A cover is needed for the underside of a micro servo, where it shields the control board, holds the lead's grommet and takes the heads of the case screws. Measured down from its joint with a 29.3 × 12.9 mm case, the board's underside lies at 4.6 mm with solder tips that need 1.0 mm below it, and nothing may pass 6.4 mm; four 1.4 × 23 mm screws with heads 2.7 mm wide and 1.16 mm high, on a 26.2 × 9.7 mm pattern, must reach about 4 mm into a lid that starts 13.6 mm above the joint. At one end, a rubber grommet with a neck 5.0 wide and 2.5 mm high and a flange 5.8 × 3.5 × 1.45 mm must be gripped against a pull on the lead, in 200,000 servos a year. Two legs of the case, 1.8 mm wide at the joint and centred 9.3 mm from its middle toward that end, reach down to the level of the board's underside, with their outer faces 11.1 mm apart. The case's inner edge has a rebate for a tongue, 0.55 mm wide and 0.5 mm high, except at the screws, the legs and the grommet.

Screw length sets the head seats 5.24 mm below the joint. The corners are cut back 0.86 mm to reach that level, which leaves the heads 0.3 mm proud. The floor steps up inside by the same amount and stays 1.05 mm thick there.

The cover is an ABS moulding with a straight pull. Its cable window, 5.0 × 2.1 mm, is open at the joint, so the core forms it without a side slide, and the case above closes it on the grommet's neck. Two posts stand about 1.2 mm inside the end wall and squeeze the 1.45 mm flange.

A floor deep enough for the solder tips everywhere would make the servo taller. Narrow pockets, 0.55 mm deep, take the tips and leave 0.5 mm of plastic under them. Three low ribs back the board with 0.2 mm of play, which allows for scatter in the motor's length.

CAD program (build123d, mm):

```python
"""Bottom cover, the way up it is fitted. Heights count up from the outer ends of the screw heads; the joint with the case is at LOWER_SEAM, 6.4."""

import math
from build123d import *

LENGTH, WIDTH, CORNER_R = 29.6, 13.2, 1.0
WALL = 1.05
DRAFT, BOSS_DRAFT = 0.6, 0.05  # in degrees, and as the change in radius of a short boss or hole
BASE = 0.3
LOWER_SEAM = 6.4
UPPER_SEAM = 20.0
BASE_R = 0.4
WINDOW_WIDE, WINDOW_HIGH = 5.0, 2.1
RELIEF, RELIEF_R, RELIEF_EDGE_R = 3.3, 1.4, 0.3
LAP_THICK = 0.5
LAP_HIGH = 0.4
RIB = 1.2
LEAD_IN = 0.3
ROOM_R = 0.3
SCREW_PITCH_X, SCREW_PITCH_Y = 26.2, 9.7
HEAD_HIGH = 1.16
SCREW_CLEAR = 1.6
POST_R = 1.8
MOTOR_CENTRES = 6.26
LAST_CENTRES = 7.35
OUTPUT_X = 7.3
MIDDLE_X = OUTPUT_X - LAST_CENTRES
MOTOR_X = MIDDLE_X - MOTOR_CENTRES
END_FLOAT = 0.1
TAB_PITCH = 8.0
TAB_WIDE = 0.9
BOARD_PLAY = 0.2
SOLDER_ROOM, POCKET_DEEP, POCKET_WIDE = 1.0, 0.55, 1.3  # narrow pockets in the floor take the tips of the hand-soldered joints
LEG_X, LEG_WIDE, LEG_GROOVE = 9.3, 2.0, 0.2  # the legs slide into shallow grooves of the cover
TAB_PADS = [(MOTOR_X + k * TAB_PITCH / 2, 0) for k in (1, -1)]
LEAD_PADS = [(9.0, k * 1.6) for k in (-1, 0, 1)]  # ground, supply, pulse
SENSOR_PADS = [(0.5, 2.9 + k * 1.2) for k in (-1, 0, 1)]  # +3V3, wiper, ground
FLOOR = BASE + WALL
BOARD_Z = FLOOR - POCKET_DEEP + SOLDER_ROOM
BOARD_RIB_X = (MOTOR_X, 3.0, 6.8)
GROMMET_WIDE = 5.8
JAMB_PITCH = 6.6
GROMMET_SEAT = 1.2
UP = (Align.CENTER, Align.CENTER, Align.MIN)
DOWN = (Align.CENTER, Align.CENTER, Align.MAX)
SLOPE = math.tan(math.radians(DRAFT))
SCREW_SPOTS = [(x * SCREW_PITCH_X / 2, y * SCREW_PITCH_Y / 2) for x in (-1, 1) for y in (-1, 1)]
LOWER_INSET = (UPPER_SEAM - LOWER_SEAM) * SLOPE
END_WALL_X, GROOVE_Y = LENGTH / 2 - LOWER_INSET - WALL, WIDTH / 2 - LOWER_INSET - WALL + LEG_GROOVE


def level(z):
    return Plane.XY.offset(z)


def outline(inset=0.0):
    """The case in plan."""
    with BuildSketch() as plan:
        RectangleRounded(LENGTH - 2 * inset, WIDTH - 2 * inset, CORNER_R - inset)
    return plan.sketch


def room_plan(inset, shrink=0.0):
    """The room inside the walls, less the four screw posts in its corners; shrink moves its whole edge inward."""
    half_x, half_y, post_r = LENGTH / 2 - inset - shrink, WIDTH / 2 - inset - shrink, POST_R + shrink
    with BuildSketch() as plan:
        Rectangle(2 * half_x, 2 * half_y)
        with GridLocations(SCREW_PITCH_X + RELIEF, SCREW_PITCH_Y + RELIEF, 2, 2):
            RectangleRounded(RELIEF + 2 * post_r, RELIEF + 2 * post_r, post_r, mode=Mode.SUBTRACT)
        fillet([v for v in plan.vertices() if abs(v.X) > half_x - 0.01 or abs(v.Y) > half_y - 0.01], ROOM_R - shrink)
    return plan.sketch


def drafted_room(inset, mouth, end):
    """That room from its mouth to its end, with draft."""
    with BuildPart() as room:
        for z in (mouth, end):
            with BuildSketch(level(z)):
                add(room_plan(inset, abs(z - mouth) * SLOPE))
        loft(ruled=True)
    return room.part


def lap(inset, play=0.0):
    """The tongue of a seam in plan: the inner half of each wall, between the screw posts. With play, the rebate that takes it."""
    with BuildSketch() as plan:
        Rectangle(LENGTH - 2 * (inset - LAP_THICK - play), WIDTH - 2 * (inset - LAP_THICK - play))
        Rectangle(LENGTH - 2 * (inset + 2 * play), WIDTH - 2 * (inset + 2 * play), mode=Mode.SUBTRACT)
        with Locations(*SCREW_SPOTS):
            Rectangle(2 * (POST_R + ROOM_R + LAP_THICK - play), 2 * (POST_R + ROOM_R + END_FLOAT - play), mode=Mode.SUBTRACT)
    return plan.sketch


def lower_lap(play=0.0):
    """The lower seam has neither tongue nor rebate at the legs, nor at the cable window, where the whole wall bears on the grommet's neck."""
    with BuildSketch() as plan:
        add(lap(LOWER_INSET + WALL, play))
        with Locations((END_WALL_X, 0)):
            Rectangle(2 * WALL, GROMMET_WIDE + 2 * END_FLOAT, mode=Mode.SUBTRACT)
        with Locations((LEG_X, 0)):
            Rectangle(LEG_WIDE + 2 * (WALL - play), WIDTH, mode=Mode.SUBTRACT)
    return plan.sketch


def drafted(plan, start, end, draft=DRAFT):
    """A body on a plan that narrows from one level to another."""
    with BuildPart() as body:
        with BuildSketch(level(start)):
            add(plan)
        extrude(amount=end - start, taper=draft)
    return body.part


def bottom_skin():
    """The outside of the bottom cover, its corners relieved for the screw heads."""
    with BuildPart() as skin:
        add(drafted(outline(LOWER_INSET), LOWER_SEAM, BASE))
        fillet(skin.edges().group_by(Axis.Z)[0], BASE_R)
        with BuildSketch(level(HEAD_HIGH)):
            with GridLocations(LENGTH, WIDTH, 2, 2):
                RectangleRounded(2 * RELIEF, 2 * RELIEF, RELIEF_R)
        extrude(amount=-HEAD_HIGH, mode=Mode.SUBTRACT)
        seats = skin.edges().filter_by(Plane.XY).filter_by_position(Axis.Z, HEAD_HIGH - 0.01, HEAD_HIGH + 0.01)
        fillet([e for e in seats if abs(e.center().X) > LENGTH / 2 - CORNER_R or abs(e.center().Y) > WIDTH / 2 - CORNER_R], RELIEF_EDGE_R)
    return skin.part


with BuildPart() as jambs:  # squeeze the grommet's flange against the end wall
    with BuildSketch(level(FLOOR)):
        with Locations((END_WALL_X - GROMMET_SEAT - RIB / 2, 0)):
            with GridLocations(0, JAMB_PITCH, 1, 2):
                Rectangle(RIB, 2 * RIB)
    extrude(amount=LOWER_SEAM - FLOOR, taper=DRAFT)
    chamfer(jambs.edges().group_by(Axis.Z)[-1].group_by(Axis.X)[-1], LEAD_IN)
with BuildPart() as cover:
    add(bottom_skin())
    with BuildSketch(level(LOWER_SEAM)):
        add(lower_lap())
    extrude(amount=LAP_HIGH)
    with BuildPart(mode=Mode.SUBTRACT):
        add(drafted_room(LOWER_INSET + WALL, LOWER_SEAM, FLOOR))
        with BuildSketch(level(LOWER_SEAM)):
            with Locations((LEG_X, 0)):
                Rectangle(LEG_WIDE, 2 * GROOVE_Y)
        extrude(amount=FLOOR - LOWER_SEAM, taper=DRAFT)
        # The floor steps up over the corner reliefs, and three ribs back the board, with play for the motor's length.
        with BuildSketch(level(FLOOR)):
            with GridLocations(LENGTH, WIDTH, 2, 2):
                RectangleRounded(2 * (RELIEF + WALL), 2 * (RELIEF + WALL), RELIEF_R + WALL)
        extrude(amount=HEAD_HIGH - BASE, mode=Mode.SUBTRACT)
        with Locations(*[(x, 0, FLOOR) for x in BOARD_RIB_X]):
            Box(RIB, WIDTH, BOARD_Z - BOARD_PLAY - FLOOR, align=UP, mode=Mode.SUBTRACT)
        add(jambs.part, mode=Mode.SUBTRACT)
    # Pockets for the solder joints
    with BuildSketch(level(FLOOR)):
        with Locations(*TAB_PADS):
            SlotCenterToCenter(TAB_WIDE, POCKET_WIDE, rotation=90)
        for pads in (LEAD_PADS, SENSOR_PADS):
            SlotCenterPoint(pads[1], pads[2], POCKET_WIDE)
    extrude(amount=-POCKET_DEEP, mode=Mode.SUBTRACT)
    with Locations((LENGTH / 2, 0, LOWER_SEAM)):
        Box(2 * (WALL + LEAD_IN), WINDOW_WIDE, WINDOW_HIGH, align=DOWN, mode=Mode.SUBTRACT)
    with Locations(*[(x, y, HEAD_HIGH) for x, y in SCREW_SPOTS]):
        Cone(SCREW_CLEAR / 2, SCREW_CLEAR / 2 + BOSS_DRAFT, LOWER_SEAM - HEAD_HIGH, align=UP, mode=Mode.SUBTRACT)

result = cover.part
```
